Magnets on a servo motor's rotor need an iron core: two packs, each 35 mm long, on one shaft. Please design the sheet.

The shaft's seat is 28.05 mm, knurled, with a keyway 4.05 wide and 1.7 deep. Each pack carries eight arc magnets. They have an inside radius of 30.02, span 41 degrees, are 1.3 thick at their edges, and are glued on; the core must place them evenly without a jig. A glass band goes over them.

The stator round the rotor has twelve slots, and cogging between slots and poles must be low. One sheet shape should serve both packs. Torque peaks at 21.5 N m and speed at 3,000 rpm.

The packs should reach the shaft as solid blocks. A separate flat-faced sheet ends each one, so you need 69 of yours per pack, or 2.76 million a year.

I punch the sheet from 0.5 mm M400-50A on a progressive die that also stacks the packs. Four half-sheared pegs, 3.02 across and 0.25 high, press into 3.00 pockets in the next sheet, so a pack needs no weld or glue.

The core is 60 mm across. Between magnets 4 degrees are left, 2.1 mm at the surface, and a rib 1.8 wide fills most of that. It is 0.8 high, below the magnets' 1.3 mm edges, so the band never touches it.

Twelve slots and eight poles cog every 15 degrees. Two packs set 7.5 degrees apart cancel the main ripple, so I place the poles 3.75 degrees off the tongue. Turning the second pack over moves its poles the other way, and one die does for both.

The tongue, 4 wide and 1.5 high, has 0.05 of side play in the keyway and sets the angle. The 28 bore grips the knurl. Eight 5 mm holes lie on the poles' centre lines.

The part in FreeCAD (millimetres):

```python
"""Rotor lamination. Four half-sheared pegs lock it into the next sheet."""

import FreeCAD as App
import Part
from FreeCAD import Vector
from math import cos, radians, sin

CORE_BORE = 28
CORE_KEY_W = 4
CORE_KEY_H = 1.5
SHEET = 0.5
POLES, SKEW = 8, 7.5
CORE_D, CORE_RIB_W, CORE_RIB_H, CORE_HOLE_D, CORE_HOLE_CIRCLE = 60, 1.8, 0.8, 5, 39
INTERLOCK_D, INTERLOCK_H, INTERLOCK_GRIP, INTERLOCK_CIRCLE = 3, 0.25, 0.02, 50


def turn(point, angle):
    """A point turned about the origin."""
    x, y, a = point[0], point[1], radians(angle)
    return (x * cos(a) - y * sin(a), x * sin(a) + y * cos(a))


def circle_of(d, count, start=0):
    return [turn((d / 2, 0), start + 360 * k / count) for k in range(count)]


def discs(points, d, z, height):
    return [Part.makeCylinder(d / 2, height, Vector(x, y, z)) for x, y in points]


def rounded_bar(x, y, length, width, radius):
    bar = Part.makeBox(length, width, SHEET, Vector(x - length / 2, y - width / 2, 0))
    return bar.makeFillet(radius, [e for e in bar.Edges if e.BoundBox.ZLength > SHEET / 2])


POLE_AT = -SKEW / 2
CORE_HOLES, INTERLOCKS = circle_of(CORE_HOLE_CIRCLE, POLES, POLE_AT), circle_of(INTERLOCK_CIRCLE, 4, POLE_AT + 180 / POLES)


def rotor_plate():
    plate = Part.makeCylinder(CORE_D / 2, SHEET)
    rib = rounded_bar(CORE_D / 2, 0, 2 * CORE_RIB_H, CORE_RIB_W, 0.3)
    ribs = [
        rib.rotated(Vector(0, 0, 0), Vector(0, 0, 1), POLE_AT + 180 / POLES + 360 * k / POLES)
        for k in range(POLES)
    ]
    plate = plate.multiFuse(ribs)
    plate = plate.cut(Part.makeCylinder(CORE_BORE / 2, SHEET))
    plate = plate.fuse(rounded_bar(0, CORE_BORE / 2, CORE_KEY_W, 2 * CORE_KEY_H, 0.3))
    plate = plate.cut(discs(CORE_HOLES, CORE_HOLE_D, 0, SHEET))
    return plate.removeSplitter()


sheet = rotor_plate()
sheet = sheet.multiFuse(discs(INTERLOCKS, INTERLOCK_D + INTERLOCK_GRIP, SHEET, INTERLOCK_H))
sheet = sheet.cut(discs(INTERLOCKS, INTERLOCK_D, 0, INTERLOCK_H))

result = sheet.removeSplitter()
Part.show(result)
```
